This is the driven wheel of a belt stage at a robot's elbow, turning the reducer's input at up to 3,600 rpm. The belt is an HTD 5M, 9 mm wide and 390 mm long, from a 20-tooth motor wheel with a flange on its inner side, and the stage reduces by 1.25. The input shaft is 14 mm in diameter and 9.5 mm long from its collar, with a 5 mm key and an M5 thread in its end; an 18 mm washer, 2.5 mm thick, goes under the screw. Torque is about 1.6 N m, reversing often. The drive runs dry behind a lid, in a space 48 mm across at its inner end. One goes into each of 400 robots a year.

The ratio fixes 25 teeth: 20 × 1.25. At a pitch diameter of 39.8 mm, 1.6 N m is only 80 N at the belt, so aluminium 6061-T6 is strong enough and adds little inertia to a drive that keeps reversing. The blank is turned and the tooth gaps are milled, which needs no special tooling at this volume.

The toothed face is 11 mm wide for the 9 mm belt. One flange, 1.5 mm thick and 42 mm across, stands on the outer side. The motor wheel has its flange on the inner side, so the pair keeps the belt in from both sides.

The washer sinks into a recess 20 mm across and 2.5 mm deep and ends flush. That leaves 10 mm of hub on a 9.5 mm shaft end, so the screw clamps the wheel against the collar, not the washer against the shaft. A 5 mm keyway takes the torque.

The model, in CadQuery:

```python
"""J3 reducer pulley."""

import math
import cadquery as cq

LEAD_IN = 0.4

# HTD pulley: flange and teeth, from z = 0 upward
pitch, teeth, bore, width = 5, 25, 14, 11
recess, recess_d = 2.5, 20  # for a retaining washer
flange = 1.5
key_width, key_reach = 5, 9.3  # hub keyway to DIN 6885: width, reach from the axis

pitch_r = pitch * teeth / (2 * math.pi)
r = round(pitch_r - 0.57, 2)
rim = round(r + 2)
length = flange + width


def polar(r, angles, centre=(0, 0)):
    return tuple((centre[0] + r * math.cos(math.radians(a)), centre[1] + r * math.sin(math.radians(a))) for a in angles)


def gap(a):
    """One tooth gap at angle a, to ISO 13050: the arcs of tip, root and tip, joined by flanks that open by 7 degrees each."""
    depth, root, tip, flare = 2.19, 1.56, 0.48, 7
    centre = r - depth + root
    sine = math.sin(math.radians(flare))
    half = flare + math.degrees(math.asin((root + tip - centre * sine) / (r - tip)))
    before, after = polar(r - tip, (a - half, a + half))
    (bottom,) = polar(centre, (a,))
    land, flank = 180 / teeth, 90 - flare  # directions in which the land and the flank face
    return (
        polar(tip, (a - land, a + (flank - land) / 2, a + flank), before),
        polar(root, (a + 180 + flank, a + 180, a + 180 - flank), bottom),
        polar(tip, (a - flank, a - (flank - land) / 2, a + land), after),
    )


arcs = [arc for k in range(teeth) for arc in gap(360 * k / teeth)]
outline = cq.Workplane("XY").workplane(offset=flange).moveTo(*arcs[-1][2])
for start, middle, end in arcs:
    outline = outline.lineTo(*start).threePointArc(middle, end)
toothed = outline.close().extrude(width)

wheel = (
    cq.Workplane("XY")
    .circle(rim)
    .extrude(flange)
    .union(toothed)
    .faces("<Z")
    .workplane(origin=(0, 0, 0))
    .cboreHole(bore, recess_d, recess)
)
wheel = wheel.faces(">Z").edges(cq.selectors.RadiusNthSelector(-1)).chamfer(LEAD_IN)

keyway = cq.Workplane("XY").box(key_reach, key_width, length, centered=(False, True, False))

result = wheel.cut(keyway)
```
